- Covers the rear bearing of a motor spindle, backs its spring, and keeps loose leads off the turning shaft end.
- Seats on the end of a carrier with a 28 mm bore, a 35 mm hub and an ear under each screw, flush with that end. Screws of 3 mm pass through on a 42.5 mm circle at 75, 180 and 285 degrees.
- Spring: 27.5 x 22.5 mm, pressing with 50 N.
- The shaft end turns 1.5 mm below the seat.
- On the same circle stand earth screws with 6 mm washers at ±10 degrees. Leads rise through 5 mm wide windows on a 44 mm circle, 53 degrees long over their round ends, centred at 128 and 232 degrees.
- The space is a 50 mm round wiring room, dry and warm. 200 needed a year.

One flat plate can do all three jobs. It is laser cut from 1 mm stainless steel 304, a stock thickness that needs no tool and no coating.

The middle is a closed disc of 35 mm, with no hole through which a lead could reach the shaft. The spring pushes the plate away from the carrier, so the three screws hold it and the ears bend. Those at 75 and 285 degrees take the most, about 20 N each. Over the 8.75 mm from the middle of the spring's rim to the screw, a strip as wide as an ear sees at most about 20 × 8.75 / (7 × 1² / 6) = 150 MPa. Stainless steel 304 yields at about 210 MPa, so 1 mm is enough.

Three ears, 7 mm wide, carry 3.4 mm holes for the screws. Between them the edge falls back to the disc, which leaves the lead windows and earth washers open. The ears end on a 49 mm circle, so the plate drops into the 50 mm room. The corners where they meet the disc are rounded to 3.5 mm.

The model, in FreeCAD:

```python
"""Bearing shield."""

import math

import FreeCAD as App
import Part
from FreeCAD import Vector

CLEARANCE = {3: 3.4, 4: 4.5, 5: 5.5}
REAR_CIRCLE, REAR_ANGLES = 42.5, (75, 180, 285)
HUB_D = 35
EAR_D = 49
EAR_W = 7
EAR_FILLET = 3.5
SHIELD_T = 1
Z = Vector(0, 0, 1)


def polar(circle, angle):
    return Vector(circle / 2 * math.cos(math.radians(angle)), circle / 2 * math.sin(math.radians(angle)), 0)


REAR_SCREWS = [polar(REAR_CIRCLE, angle) for angle in REAR_ANGLES]


def eared_outline():
    """Three ears for screws; the leads and the earth lugs lie between them."""
    # One ear along +x: the fillet runs from the hub to the ear's side
    reach = HUB_D / 2 + EAR_FILLET
    offset = EAR_W / 2 + EAR_FILLET
    centre = Vector(math.sqrt(reach**2 - offset**2), offset, 0)
    foot_angle = math.degrees(math.asin(offset / reach))
    foot = polar(HUB_D, foot_angle)
    middle = centre - polar(2 * EAR_FILLET, (foot_angle + 90) / 2)
    side = Vector(centre.x, EAR_W / 2, 0)
    corner = Vector(math.sqrt((EAR_D / 2) ** 2 - (EAR_W / 2) ** 2), EAR_W / 2, 0)

    def across(p):
        return Vector(p.x, -p.y, 0)

    ear = [
        Part.Arc(across(foot), across(middle), across(side)).toShape(),
        Part.LineSegment(across(side), across(corner)).toShape(),
        Part.Arc(across(corner), Vector(EAR_D / 2, 0, 0), corner).toShape(),
        Part.LineSegment(corner, side).toShape(),
        Part.Arc(side, middle, foot).toShape(),
    ]

    edges = []
    for angle, following in zip(REAR_ANGLES, REAR_ANGLES[1:] + (REAR_ANGLES[0] + 360,)):
        edges += [edge.rotated(Vector(0, 0, 0), Z, angle) for edge in ear]
        hub = Part.Arc(
            polar(HUB_D, angle + foot_angle),
            polar(HUB_D, (angle + following) / 2),
            polar(HUB_D, following - foot_angle),
        )
        edges.append(hub.toShape())
    return Part.Face(Part.Wire(edges))


shield = eared_outline().extrude(Vector(0, 0, SHIELD_T))
for p in REAR_SCREWS:
    shield = shield.cut(Part.makeCylinder(CLEARANCE[3] / 2, SHIELD_T + 2, p - Z))

result = shield
Part.show(result)
```
